- Takes the pull on a battery pack's lead, so that none reaches the solder joints, and closes the opening the lead comes out of.
- Datum: on the pack lid's flat ledge, midway between its two screw pilots; x across, y up along the wires, z off the ledge.
- Wires: plus and minus, silicone, 4.6 mm across, lying on the ledge at x ±3. Assume a 50 N pull.
- Pilots: for 2.2 mm tapping screws, 13 long, at x ±8.3; the screws may enter 7 at most.
- Opening: x ±9, y 4.45 to 7.45, z 0 to 11.
- Free ledge: x ±12, y -5.5 to 4.4. A cover passes at z 12.8.
- The plug is already on the lead, so the wires can't be threaded through.
- Two per module: 6,000 a year.

Because the wires can't be threaded, the clamp is a bar laid over them, moulded in PC-ABS V0 and open underneath. Each wire has its own 4.8 mm groove, with a 1.2 mm wall between plus and minus.

Two round ridges cross the grooves 3 mm apart, 4.0 mm above the ledge. When the bar is screwed home they squeeze each 4.6 mm wire by 0.6 mm. The bar's seat sets the squeeze, not the screw's torque. Round ridges and 0.5 mm radii at the groove mouths spare the insulation. The grip must be proved by a pull test.

The bar is 22.4 × 8.5 × 6.8 mm, so a 13 mm screw enters the lid by 6.2 mm. Screw holes are 2.4 mm.

A shutter, 17 mm wide and 11 mm high, grows from the bar's upper side and fills the opening. The end faces lean 4°, since the mould shuts on them where the grooves end.

CAD program (CadQuery, mm):

```python
"""Lead clamp. Screwed home on the lid's step, it squeezes each wire in a groove of its own, and shuts the port."""

import math

import cadquery as cq

SIDES = (-1, 1)
DRAFT = 1
PACK_D = 96
FIT = 0.2
STEP, PORT = (-4, 28, 85), (18, 3)  # the lead leaves by a port, onto a step of the hood
LEAD_D = 4.6
CLAMP, CLAMP_PITCH, CLAMP_HOLE, SHUT_DRAFT = (22.4, 8.5, 6.8), 16.6, 2.4, 4
GROOVE, GROOVE_PITCH, MOUTH_R, GRIP_D, GRIP_PITCH, SQUEEZE = LEAD_D + FIT, 6, 0.5, 2.4, 3, 0.6


def clamp_outside():
    """A bar, and the shutter that stands in the lid's port."""
    ends = (-CLAMP[1] / 2, CLAMP[1] / 2 + PORT[1] - 2 * FIT)
    height = PACK_D - STEP[2]
    outline = cq.Sketch().rect(*CLAMP[:2]).vertices().fillet(2)
    bar = cq.Workplane("XY").placeSketch(outline).extrude(CLAMP[2], taper=DRAFT)
    shutter = (
        cq.Workplane("XY")
        .center(0, ends[1] - PORT[1] / 2)
        .rect(PORT[0] - 5 * FIT, PORT[1])
        .extrude(height, taper=DRAFT)
    )
    # The mould shuts on the faces where the grooves end, so these lean further
    lean = height * math.tan(math.radians(SHUT_DRAFT))
    mould = (
        cq.Workplane("YZ")
        .polyline([(ends[0], 0), (ends[1], 0), (ends[1] - lean, height), (ends[0] + lean, height)])
        .close()
        .extrude(CLAMP[0], both=True)
    )
    return bar.union(shutter).intersect(mould)


grooves = (
    cq.Workplane("XZ")
    .pushPoints([(s * GROOVE_PITCH / 2, 0) for s in SIDES])
    .slot2D(2 * GROOVE, GROOVE, 90)
    .extrude(CLAMP[1], both=True)
)
clamp = (
    clamp_outside()
    .cut(grooves)
    .edges("%ELLIPSE")
    .filter(lambda e: abs(e.Center().x) < GROOVE)
    .fillet(MOUTH_R)
)

# Two round ridges across the grooves grip the insulation without cutting it
ridges = (
    cq.Workplane("YZ")
    .pushPoints([(s * GRIP_PITCH / 2, LEAD_D - SQUEEZE + GRIP_D / 2) for s in SIDES])
    .circle(GRIP_D / 2)
    .extrude((GROOVE_PITCH + GROOVE) / 2, both=True)
)
holes = (
    cq.Workplane("XY")
    .pushPoints([(s * CLAMP_PITCH / 2, 0) for s in SIDES])
    .circle(CLAMP_HOLE / 2)
    .extrude(CLAMP[2])
)

result = clamp.union(ridges).cut(holes)
```
